In a toy dog, a slow cam makes the hind legs fold. This part passes the drive on to that cam and must slip when a hand blocks the legs. It turns on a 2 mm steel axle. Heights count from the floor of the driving gear's cup, which is 14.6 mm across and 3.3 mm deep, with 16 notches of 45° flanks cut out to a radius of 8 mm. Seen from above, this gear turns anticlockwise. From the same floor the gear's own hub rises 4.8 mm, 3.9 mm across. The cam's wheel has 40 teeth of module 0.5 and 20° pressure angle, shifted inward by 0.3 module; its axis is 12.6 mm away and its teeth lie 12.8 to 15.8 mm up. A fixed boss ends the room at 16.2 mm. Folding takes up to 30 mN m here, and slip should come near 40. The output must turn at a quarter of this part's speed. 200,000 a year.

A quarter of the speed on a 40-tooth wheel means a pinion of 10 teeth, and the slip needs springs. Both fit into one acetal moulding, so no joint has to carry the torque between them.

Two pawls lie in the cup, 3.3 mm wide to use its full depth and 1.4 mm thick. Their tips reach 7.9 mm radius and must bend in 0.6 mm to leave a notch, a strain of about 1%. The 40 mN m is an estimate to be tested.

A shank of about 6.3 to 6.6 mm leads up to the pinion, whose teeth run from 8.8 to 16 mm and so cover the whole wheel. They are shifted outward by 0.3 module, which lessens the undercut of so small a pinion. The lower bore is 4.3 mm or wider and 5 mm deep: it clears the gear's hub all round and at its end, so the two can turn apart. Above it, a 2.15 mm bore runs on the axle.

The model, in build123d:

```python
"""Idler clutch. The pinion that turns the sequence cam. Its pawls slip while a hand keeps the hind legs from being drawn up."""

import functools
import math
from build123d import *

def sin(degrees):
    return math.sin(math.radians(degrees))


def cos(degrees):
    return math.cos(math.radians(degrees))


def toward(start, length, degrees):
    return Vector(start) + Vector(cos(degrees), sin(degrees)) * length


DRAFT = 1
WALL = 1.2
PLAY = 0.2
RUN_D = 2.15
MODULE, PRESSURE_ANGLE, PROFILE_SHIFT, THINNING = 0.5, 20, 0.3, 0.04
PINION_ADDENDUM, WHEEL_ADDENDUM = 0.9, 1.15  # in modules; the long tips keep a tooth in mesh when the bores' play is taken up
PINION_TEETH = 10
THIN_FACE = 2
CAM_WHEEL_FACE = 3
THIN_HUB_D = 3.9
SHANK_D = 6.25
LONG_PINION_L = 7.2
SLIDER_Y = 2.7
SLIDER_RING_H = 3.3
IDLER_Y = -1.9
PAWL_R = (5.5, 6.9)
PAWL_SPAN = 110
PAWL_TIP_R = 7.9
IDLER_PAWL_W, IDLER_HUB_L = 3.3, 6  # the idler's pawls slip at 40 mN m, which gives the cam 145
CAM_Y = SLIDER_Y + THIN_FACE + SLIDER_RING_H + PLAY
CAM_RIM_L = 3.9
CAM_END = CAM_Y + CAM_RIM_L + CAM_WHEEL_FACE + PLAY
ORIGIN, ON_FLOOR = (0, 0), (Align.CENTER, Align.CENTER, Align.MIN)


def post(at, d, start, end, draft=0, mode=Mode.ADD):
    """A round boss, pin or hole along Z; it is d across at start, and narrows toward end by the draft."""
    across = {start: d, end: d - 2 * abs(end - start) * math.tan(math.radians(draft))}
    low, high = sorted(across)
    with Locations(Vector(at) + Vector(0, 0, low)):
        if draft:
            Cone(across[low] / 2, across[high] / 2, high - low, align=ON_FLOOR, mode=mode)
        else:
            Cylinder(d / 2, high - low, align=ON_FLOOR, mode=mode)


def bore(at, d, start, end, draft=0):
    post(at, d, start, end, draft, Mode.SUBTRACT)


def outline(points, radius=0):
    with BuildSketch() as sketch:
        Polygon(*points, align=None)
        if radius:
            fillet(sketch.vertices(), radius)
    return sketch.face()


def slab(face, start, end, draft=0, mode=Mode.ADD):
    """An outline raised from start to end along Z; it narrows on the way by the draft."""
    way = Vector(0, 0, math.copysign(1, end - start))
    face = face.translate((0, 0, start))
    extrude(face if face.normal_at().dot(way) > 0 else -face, abs(end - start), dir=way, taper=draft, mode=mode)


def flank(teeth, radius):
    """Half the angle that a tooth covers at that radius. Pinions are shifted outward, wheels inward."""
    pitch_r, alpha = MODULE * teeth / 2, math.radians(PRESSURE_ANGLE)
    shift = PROFILE_SHIFT if teeth == PINION_TEETH else -PROFILE_SHIFT
    thick = MODULE * (math.pi / 2 + 2 * shift * math.tan(alpha)) - THINNING
    roll = math.acos(min(1, pitch_r * math.cos(alpha) / radius))
    return math.degrees(thick / 2 / pitch_r + math.tan(alpha) - alpha - math.tan(roll) + roll)


@functools.cache
def toothing(teeth):
    """The outline of an involute spur gear, with a tooth on +X."""
    middle = MODULE * (teeth / 2 + (PROFILE_SHIFT if teeth == PINION_TEETH else -PROFILE_SHIFT))
    root, tip = middle - 1.25 * MODULE, middle + MODULE * (PINION_ADDENDUM if teeth == PINION_TEETH else WHEEL_ADDENDUM)
    base, pitch = max(MODULE * teeth / 2 * cos(PRESSURE_ANGLE), root + 0.1), 360 / teeth
    with BuildSketch() as gear:
        with BuildLine():
            for angle in (k * pitch for k in range(teeth)):
                rise, fall = ([toward((0, 0), r, angle + side * flank(teeth, max(r, base))) for r in (root, base, (base + tip) / 2, tip)] for side in (-1, 1))
                for points in (rise, fall):
                    Line(*points[:2])
                    ThreePointArc(*points[1:])
                Line(rise[-1], fall[-1])
                Line(fall[0], toward((0, 0), root, angle + pitch - flank(teeth, base)))
        make_face()
    return gear.face()


def wedge(tip_r, base_r, land):
    """A tooth on X with flanks of 45 degrees."""
    half = land / 2 + abs(tip_r - base_r)
    return outline(((base_r, -half), (tip_r, -land / 2), (tip_r, land / 2), (base_r, half)))


def pawls(side, width):
    """Two curved pawls, which a gear drags along. Under overload they bend inward, and the gear runs on."""
    (inner, outer), root = PAWL_R, side * PAWL_SPAN
    first, last = root + side * 10, -side * 11
    with BuildSketch() as pawl:
        with BuildLine():
            arcs = [ThreePointArc(*(toward(ORIGIN, r, angle) for angle in (first, (first + last) / 2, last))) for r in PAWL_R]
            for at in (0, 1):
                Line(arcs[0] @ at, arcs[1] @ at)
        make_face()
        add(outline([toward(ORIGIN, r, root + lean) for r, lean in ((2.4, -25), (inner + 0.5, -10), (inner + 0.5, 10), (2.4, 25))]))
        add(wedge(PAWL_TIP_R, outer - 0.15, 0.3))
    for turn in (0, 180):
        slab(pawl.face().rotate(Axis.Z, turn), 0, width)


length, socket = CAM_END - IDLER_Y - WALL, IDLER_HUB_L - WALL + PLAY
with BuildPart() as pinion:
    pawls(-1, IDLER_PAWL_W)
    post(ORIGIN, SHANK_D, length - LONG_PINION_L, 0, -DRAFT)
    slab(toothing(PINION_TEETH), length - LONG_PINION_L, length)
    bore(ORIGIN, RUN_D, length - LONG_PINION_L, length)
    bore(ORIGIN, RUN_D, length - LONG_PINION_L, socket, -DRAFT)
    bore(ORIGIN, THIN_HUB_D + 2 * PLAY, socket, 0, -DRAFT)

result = pinion.part
```
